The dust bin of a robot vacuum is emptied by suction through a port in its rear wall. A sprung flap shuts the port at other times. We need the frame that holds this flap on the bin and carries the seal toward the robot's duct.

Origin: port centre on the bin's outer wall; y up the wall, z outward.
- Bin: clear ABS; port from x −17.5 to 17.5 and y −9 to 7; two locating holes of 2.2, 0.8 deep, at x ±21.5, y 0. The wall is flat down to y −11.2, where the 2.4 rounding of the bin's bottom edge begins.
- Flap: 38 wide, 21 long, 1.8 thick. It hangs from 2 mm stubs at y 10.5, z 1.9, reaching x ±21.8, and swings outward by 70°.
- Its spring has a 0.3 mm leg at x 18.2 that slants from z 3.1 at the coil to the bin's wall, which it meets 6 mm above the hinge.
- The robot's duct stands 7 mm from the wall. A foam ring, 46 × 28 and 3 thick, goes between, squeezed to 2. It reaches from y −13 to 15; its opening runs from x −19.8 to 19.8 and y −9.8 to 11.8.
- The joint to the bin must be airtight and permanent. 100,000 a year.

Of the 7 mm between bin and duct the foam takes 2, so the frame is 5 thick. It is moulded in ABS because the bin is ABS too: the two can be welded by ultrasound, which gives an airtight joint without glue. A ridge 0.3 high runs round the back and melts to make the weld. Two short pegs place the frame first.

Along the bottom this weld needs a change to the bin. The ridge runs there at y −12.4, over the rounding of the bin's edge, where the wall has fallen back by 0.3: the ridge would barely touch, and the joint would leak. So we ask the bin's designer to leave the bottom edge square from x −25 to 25, which keeps the wall flat down to y −13.5, behind the whole frame.

The opening is 39.2 × 24, which leaves 0.6 beside the flap. Outside, the frame measures 49 × 31.8, so the foam has a flat face to sit on. At the bottom, though, that face is only 2.1 wide, and foam 3.2 wide would stand 1.2 into the opening. The flap's lower edge passes there at y −10.3 and would rub 0.5 deep in the foam, which could keep the flap from shutting. So we ask the foam ring's designer to start its opening at y −11, not −9.8. The foam is then 2 wide there, lies on the frame's face and clears the flap by 0.7.

The hinge needs no pins or clips. Slots in the back, 2.3 wide and 3 deep, take the flap's stubs. Once the frame is welded on, the bin's wall closes the slots, and the flap can't come out. A stub's top lies at z 2.9, so 0.1 is left to turn in. Another slot, 2 wide, clears the spring's leg.

All slots open toward the back, so a plain two-part mould makes them.

The model, in build123d:

```python
"""Flap frame. Its back, on z = 0, is welded to the bin and shuts the flap's stubs in."""

import math
from build123d import *

ADD = Mode.ADD
CUT = Mode.SUBTRACT
DRAFT, FINE_DRAFT, SHUT_DRAFT = 1, 0.6, 3  # walls; ribs and bores; steel that shuts on steel
RIDGE = 0.3
FLAP_AXIS, FLAP_STANDOFF, FLAP_W, FLAP_L, FRAME_T = 10.5, 1.9, 38, 21, 5
FRAME_PEGS = [(21.5, 0), (-21.5, 0)]


def lean(height, angle=SHUT_DRAFT):
    return height * math.tan(math.radians(angle))


def drafted(outline, z0, z1, mode=ADD, angle=DRAFT):
    """Stands the outline at z0 and narrows it toward z1; a negative angle widens it."""
    solids = []
    for face in outline.faces():
        solid = Solid.extrude(face, (0, 0, abs(z1 - z0)))
        if angle:
            solid = solid.draft([f for f in solid.faces() if abs(f.normal_at().Z) < 0.5], Plane.XY, angle)
        solids.append(Pos(0, 0, z0) * (solid if z1 > z0 else solid.mirror(Plane.XY)))
    add(solids, mode=mode)


def rectangle(x0, x1, y0, y1, corner=0):
    with BuildSketch() as outline:
        with Locations(((x0 + x1) / 2, (y0 + y1) / 2)):
            if corner:
                RectangleRounded(abs(x1 - x0), abs(y1 - y0), corner)
            else:
                Rectangle(abs(x1 - x0), abs(y1 - y0))
    return outline.sketch


def block(x0, x1, y0, y1, z0, z1, corner=0, mode=ADD, angle=DRAFT):
    drafted(rectangle(x0, x1, y0, y1, corner), z0, z1, mode, angle)


def posts(places, d, z0, z1, mode=ADD, angle=FINE_DRAFT):
    """Round posts or holes, d across at z0 and narrowing toward z1."""
    height, way = abs(z1 - z0), (0, 0, math.copysign(1, z1 - z0))
    planes = [Plane((x, y, z0), x_dir=(1, 0, 0), z_dir=way) for x, y in places]
    add([Solid.make_cone(d / 2, d / 2 - lean(height, angle), height, p) if angle else Solid.make_cylinder(d / 2, height, p) for p in planes], mode=mode)


def weld_ridge(outline, inset, root, tip):
    """An energy director along outline(inset), drawn as moulded; it melts into the other piece as the joint closes."""
    with BuildPart():
        drafted(outline(inset - RIDGE - 0.05), root, tip, angle=45)
        drafted(outline(inset + RIDGE + 0.05), root, tip, CUT, -45)


FLAP_STUB = 21.8


def frame_outline(inset=0):
    return rectangle(inset - 24.5, 24.5 - inset, inset - 13.2, 18.6 - inset, 2 - inset)


SPRING_LEG = FLAP_W / 2 - 0.8

with BuildPart() as frame:
    drafted(frame_outline(), 0, FRAME_T)
    block(-FLAP_W / 2 - 0.6, FLAP_W / 2 + 0.6, FLAP_AXIS - FLAP_L - 0.6, FLAP_AXIS + 2.4, 0, FRAME_T, 0.8, CUT)
    block(-FLAP_STUB - 0.3, FLAP_STUB + 0.3, FLAP_AXIS - 1.15, FLAP_AXIS + 1.15, 0, FLAP_STANDOFF + 1.1, mode=CUT)
    block(SPRING_LEG - 1, SPRING_LEG + 1, FLAP_AXIS, FLAP_AXIS + 6.6, 0, 2.6, mode=CUT)
    weld_ridge(frame_outline, 0.8, 0, -RIDGE)
    posts(FRAME_PEGS, 2, 0, -0.7, angle=5)

result = frame.part
```
